The hand end of a measuring wheel's telescopic handle.

- It goes on an aluminium tube, Ø21 with bore 19.4. The tube's top is the datum, and sizes are in mm.
- The tube has two Ø5 holes opposite each other, 58 below its top, which may be used.
- When the handle is closed, a plug of Ø19.2 inside the tube comes up level with its top, and must be stopped there softly.
- The user presses down with up to 100 N, and twists with 1 N m to lock and unlock the handle. Neither may shift the grip.
- It should suit a bare or gloved hand, wet or dry, and stop the hand sliding down.
- The tool must hang from a nail or hook up to 5 thick.
- No more than 25 may be added above the tube, to keep the closed tool short.
- 100,000 a year.

A soft grip can hold itself on, so I mould it in TPE and stretch it over the tube. The bore tapers from 21.5 mm low down to 20 at the top, so it starts easily and ends tight. That squeeze carries the twist, and two barbs snap into the tube's holes against pulling off.

A shoulder inside rests on the tube's end. There 100 N over 51 mm² of tube is 2 MPa. The same shoulder reaches inward and stops the plug.

Outside, the waist is about 29 mm across, and a flare of about 45 mm at the bottom stops the hand. An oval with 20 shallow ribs on either side, and five rings at the neck, give hold when wet.

The hanging eye is 4 mm thick with an 11 mm hole, and adds 23.5 mm above the tube. A 5.5 mm hole would take a 5 mm hook but not a 5 mm nail, whose head is about 10 mm across, 4.5 mm too wide for it. The hole is centred 14 mm above the tube, which keeps 4 mm of material round it. The mould parts in the plane of the eye, so hole and ribs draw directly. One side core forms the bore.

The part in FreeCAD (millimetres):

```python
"""Grip. A waisted sleeve with a ribbed oval on either side, a ringed neck and a hanging eye.
It stands on z = 0, its lower end; the tube's top, the brief's datum, is at z = GRIP_BORE = 103."""

import math

import FreeCAD as App
import Part
from FreeCAD import Vector

PLAY = 0.2
TUBE_D = (15, 18, 21)
GRIP_BORE = 103
GRIP_TURN = 60
GRIP_EYE_Z, GRIP_TOP, GRIP_EYE_R, GRIP_EYE_T, GRIP_HOLE = 110, 126.5, 14, 4, 11  # the hole passes the head of a 5 mm nail
GRIP_LINE = [(17, 0), (21.8, 3.5), (21, 9), (17.6, 15.5), (15.2, 21), (14.7, 50), (17.4, 87), (16.9, 88.8), (14.4, 89.8), (12.6, 98.5),
             (14, 105), (15.4, 107.3), (GRIP_EYE_R, GRIP_EYE_Z - 0.3)]
GRIP_ARCS = [GRIP_LINE[k:k + 3] for k in range(0, len(GRIP_LINE) - 1, 2)]
PANEL_Z, PANEL_L, PANEL_W, PANEL_RIBS = 54, 64, 26, 20
RINGS_Z, RING_PITCH, RING_RADII = 91.5, 3, (13.5, 12.6, 12.2, 12.2, 12.7)
GRIP_BARB_Z = 45
BARB_H = 0.7
BARB_HOLE = 5

ORIGIN = Vector(0, 0, 0)
X_AXIS = Vector(1, 0, 0)
Y_AXIS = Vector(0, 1, 0)
Z_AXIS = Vector(0, 0, 1)


def arc_edge(*points):
    """The arc through three points in x and z."""
    return Part.Arc(*[Vector(x, 0, z) for x, z in points]).toShape()


def line_edges(*points):
    """The open polyline through points in x and z."""
    return Part.makePolygon([Vector(x, 0, z) for x, z in points]).Edges


def revolved(edges):
    """The solid of revolution of a closed run of edges."""
    return Part.Face(Part.Wire(edges)).revolve(ORIGIN, Z_AXIS, 360)


def turned(*points):
    """The solid of revolution of an outline in radius and z."""
    return revolved(line_edges(*points, points[0]))


def slab(edges, depth):
    """A closed run of edges in the XZ plane, extruded by depth to either side."""
    face = Part.Face(Part.Wire(edges))
    return face.translated(Vector(0, -depth, 0)).extrude(Vector(0, 2 * depth, 0))


def barbs(d, room=PLAY / 2):
    """Two studs for the cross holes of a tube of diameter d: square below, ramped above.."""
    r, root, tip = BARB_HOLE / 2 - room, d / 2 + 0.4, d / 2 - BARB_H
    ramp_top = r * (root - tip) / BARB_H  # the ramp meets d / 2 at height r
    wedge = slab(line_edges((root, -r - 1), (root, ramp_top), (tip, 0), (tip, -r - 1), (root, -r - 1)), r + 1)
    stud = wedge.common(Part.makeCylinder(r, 2 * d, Vector(d, 0, 0), Vector(-1, 0, 0)))
    return stud.fuse(stud.mirror(ORIGIN, X_AXIS))


def grip_core():
    """The tube's seat, whose shoulder also stops the plug, and the hollow of the flare."""
    r = TUBE_D[2] / 2
    return turned((0, -1), (17.2, -1), (17, 6), (r + 0.25, 20), (r - 0.5, GRIP_BORE), (r - 4, GRIP_BORE), (r - 4.5, GRIP_EYE_Z - 3), (0, GRIP_EYE_Z - 3))


def ring(r, z, size=1.2):
    """A bead of radius size round the neck, flat on the inside, where the neck buries it."""
    h = size * math.sqrt(0.5)
    low, high = (r - h, z - h), (r - h, z + h)
    return revolved([arc_edge(low, (r + size, z), high)] + line_edges(high, low))


waist = arc_edge(*GRIP_ARCS[2])
steps = waist.discretize(Number=4 * PANEL_RIBS + 1)
ribs = [(v.x - (0.6 if k % 4 < 2 else 0.15), v.z) for k, v in enumerate(steps)]
oval = slab(
    [Part.Ellipse(Vector(0, 0, PANEL_Z + PANEL_L / 2), Vector(PANEL_W / 2, 0, PANEL_Z), Vector(0, 0, PANEL_Z)).toShape()],
    30,
)
panels = turned(*ribs, (25, steps[-1].z), (25, steps[0].z)).common(oval)

outline = [arc_edge(*arc) for arc in GRIP_ARCS]
outline += line_edges(GRIP_LINE[-1], (0, GRIP_EYE_Z), (0, 0.6), GRIP_LINE[0])
rings = [ring(r, RINGS_Z + RING_PITCH * k) for k, r in enumerate(RING_RADII)]

eye_left, eye_right = (-GRIP_EYE_R, GRIP_EYE_Z - 1), (GRIP_EYE_R, GRIP_EYE_Z - 1)
eye = slab(
    [arc_edge(eye_left, (0, GRIP_TOP), eye_right)] + line_edges(eye_right, eye_left),
    GRIP_EYE_T / 2,
)
eye = eye.cut(Part.makeCylinder(GRIP_HOLE / 2, 2 * GRIP_EYE_T, Vector(0, -GRIP_EYE_T, GRIP_EYE_Z + 7), Y_AXIS))

studs = (
    barbs(TUBE_D[2])
    .rotated(ORIGIN, X_AXIS, 180)
    .rotated(ORIGIN, Z_AXIS, -GRIP_TURN)
    .translated(Vector(0, 0, GRIP_BARB_Z))
)

result = (
    revolved(outline)
    .multiFuse(rings)
    .cut(panels)
    .fuse(eye)
    .cut(grip_core())
    .fuse(studs)
)
Part.show(result)
```
